Every joint of a six-legged robot turns on a hobby servo, between its horn and an idler bearing on the far side. This bracket holds the servo and carries the idler.

Datum: output axis z; the fork's arms turn at z = ±26.1 mm. x points away from the servo's tail.
- Servo body: x from -30.3 to 10.1, 20 mm wide, floor at z = -17.3. Ear undersides at z = 9.4, M3 holes at x = 14.65 and -34.85, y = ±5.
- Idler: an M3 screw on the axis, clamped against a face at z = -24.6.
- Mounting wall at y = 15.4: M4 at (x -34.85, z -10.3), M3 at (-34.85, 0) and (-20.2, ±7).
- In some joints a side plate lies at z = -24.6, with M4 at x = -21.2, y = ±7.
- One part for left and right legs.
- Load: 4.4 N m at stall; 75 N across the idler.
- Dry indoor use; 36 a year.

Three faces are needed: a back for the wall, a flange for the idler and a seat for the ears. One blank of 5052-H32 gives all three with laser cutting and three bends, without tooling. Mirrored holes make it fit either hand.

The sheet is 2.66 mm, bent at an inner radius of one thickness. I estimate 125 MPa under a stall on a full pack, against a yield of 160; this is still to be tested. The two tabs are 9.4 mm wide and start 0.4 mm beyond the servo's ends. Relief slots separate their bends from the back.

The back stands 2.7 mm off the servo, so button heads of M3 screws, 1.65 mm high, fit behind it. The flange leaves 4.6 mm under the servo's floor, enough for full M4 nuts of 3.2 mm. The flange's holes lie close to its bend and are drilled after bending, so that they stay round. The back's lowest hole, cut in the blank, ends 0.4 mm from the same bend and will be drawn oval; no screw uses it.

The part in CadQuery (millimetres):

```python
"""Servo cradle. Its origin is level with the middle of the servo's length, at x = -10.1 from the output axis."""

from math import cos, radians, sin
import cadquery as cq

KNEE_T = 1.9  # knee forks
SHEET = 2.66  # cradles: they reach 100 MPa in a tripod step, and 125 under a servo that stalls on a full pack
BEND_R = SHEET
M3_HOLE = 3.2
M4_HOLE = 4.3
CLINCH_M3 = 4.2
FORK_W = 56
FORK_IN = FORK_W / 2 - KNEE_T
HORN_PCD = 14
SERVO_L = 40.4
SERVO_NOSE = 10.1
SERVO_MID = SERVO_NOSE - SERVO_L / 2
EAR_X = 49.5
EAR_Y = 10
EAR_Z = FORK_IN - 16.7
IDLER_GAP = 1.5  # between fork and cradle
CRADLE_IN = 12.7
CRADLE_FOOT = IDLER_GAP - FORK_IN  # outer face of the idler flange
CRADLE_HALF, CRADLE_TOP = 20, 13
CRADLE_END, TAB_W = 30, 9.4  # the tabs are 1.4 wider than a stock bracket's, which leaves a full web beside the hole at each root
TAB_TIP, TAB_LOW, TAB_R = -9.5, -15.5, 3
FLANGE_TIP, FLANGE_R = -12, 4
CRADLE_ROWS, CRADLE_BORE = (0, -10.3), 7  # the two rows of holes in the back, and its large holes
CROSS_R = HORN_PCD / 2
FEMUR_BOLT = 21.2  # from the axis to the side plate's screws


def polar(length, angle, origin=(0, 0)):
    return (origin[0] + length * cos(radians(angle)), origin[1] + length * sin(radians(angle)))


def both_sides(points):
    return [(side * x, y) for side in (1, -1) for x, y in points]


def corners(width, length):
    return [(a * width / 2, b * length / 2) for a in (-1, 1) for b in (-1, 1)]


HORN_BOLTS = [polar(HORN_PCD / 2, 90 * k) for k in range(4)]
BACK_PATTERNS = [(SERVO_MID, CRADLE_ROWS[0]), (-SERVO_MID, CRADLE_ROWS[0]), (0, CRADLE_ROWS[1])]
BACK_HOLES = [  # x, z, diameter
    *[(x, z, CRADLE_BORE) for x, z in BACK_PATTERNS],
    *[(x + u, z + v, M3_HOLE) for x, z in BACK_PATTERNS for u, v in HORN_BOLTS],
    *[(way * EAR_X / 2, z, d) for way in (1, -1) for z, d in zip(CRADLE_ROWS, (M3_HOLE, M4_HOLE))],
]
FLANGE_HOLES = [  # drilled after bending, since they lie near the bend: x, y, diameter
    *[(x, y, M4_HOLE) for x, y in corners(2 * (FEMUR_BOLT + SERVO_MID), 2 * CROSS_R)],
    *[(way * SERVO_MID, 0, CLINCH_M3) for way in (1, -1)],
    *[(way * (SERVO_MID + CROSS_R), 0, M3_HOLE) for way in (1, -1)],
]


def pins(workplane, holes, depth):
    """Round cutters for a list of holes."""
    for x, y, d in holes:
        workplane = workplane.moveTo(x, y).circle(d / 2)
    return workplane.extrude(depth)


def cradle_back(holes=BACK_HOLES):
    """The flat of the cradle's back, between its bends: x along the servo, y along its axis."""
    low, high = CRADLE_FOOT + SHEET + BEND_R, EAR_Z - SHEET - BEND_R
    relief = CRADLE_END - TAB_W - SHEET / 2
    half = [(CRADLE_HALF, low), (CRADLE_HALF, TAB_LOW), (CRADLE_END, TAB_LOW), (CRADLE_END, high), (relief, high), (relief, CRADLE_TOP)]
    plane = cq.Workplane("XZ", origin=(0, CRADLE_IN, 0))
    slots = (
        plane.pushPoints(both_sides([(relief, CRADLE_TOP)]))
        .slot2D(2 * (CRADLE_TOP - high) + SHEET, SHEET, 90)
        .extrude(-SHEET)
    )
    return (
        cq.Workplane("XZ", origin=(0, CRADLE_IN, 0))
        .polyline([*half, *[(-x, y) for x, y in reversed(half)]])
        .close()
        .extrude(-SHEET)
        .cut(slots)
        .edges("|Y and >Z")
        .fillet(FLANGE_R)
        .edges("|Y")
        .filter(lambda e: abs(e.Center().z - TAB_LOW) < 0.01)
        .fillet(TAB_R)
        .cut(pins(cq.Workplane("XZ", origin=(0, CRADLE_IN, 0)), holes, -SHEET))
    )


def cradle_flange():
    """The flat of the idler flange, from its bend to its tip."""
    return (
        cq.Workplane("XY", origin=(0, FLANGE_TIP, CRADLE_FOOT))
        .box(2 * CRADLE_HALF, CRADLE_IN - BEND_R - FLANGE_TIP, SHEET, centered=(True, False, False))
        .edges("|Z and <Y")
        .fillet(FLANGE_R)
    )


def cradle_tabs():
    """The flats of the two tabs that carry the servo's ears."""
    holes = [(x, y, M3_HOLE) for x, y in corners(EAR_X, EAR_Y)]
    return (
        cq.Workplane("XY", origin=(0, 0, EAR_Z - SHEET))
        .pushPoints(both_sides([(CRADLE_END - TAB_W / 2, TAB_TIP)]))
        .box(TAB_W, CRADLE_IN - BEND_R - TAB_TIP, SHEET, centered=(True, False, False))
        .edges("|Z and <Y")
        .fillet(TAB_R)
        .cut(pins(cq.Workplane("XY", origin=(0, 0, EAR_Z - SHEET)), holes, SHEET))
    )


def cradle_bend(x, half, z, way):
    """A quarter bend about (y, z), which turns down (way = -1) or up (way = 1) from the back."""
    y = CRADLE_IN - BEND_R
    outer = BEND_R + SHEET
    return (
        cq.Workplane("YZ", origin=(x, 0, 0))
        .moveTo(y, z + way * BEND_R)
        .threePointArc(polar(BEND_R, way * 45, (y, z)), (y + BEND_R, z))
        .lineTo(y + outer, z)
        .threePointArc(polar(outer, way * 45, (y, z)), (y, z + way * outer))
        .close()
        .extrude(half, both=True)
    )


bends = [(0, CRADLE_HALF, CRADLE_FOOT + SHEET + BEND_R, -1), *[(way * (CRADLE_END - TAB_W / 2), TAB_W / 2, EAR_Z - SHEET - BEND_R, 1) for way in (1, -1)]]
part = cradle_back()
for bend in bends:
    part = part.union(cradle_bend(*bend))
part = part.union(cradle_flange()).union(cradle_tabs())

result = part.cut(pins(cq.Workplane("XY", origin=(0, 0, CRADLE_FOOT)), FLANGE_HOLES, SHEET))
```
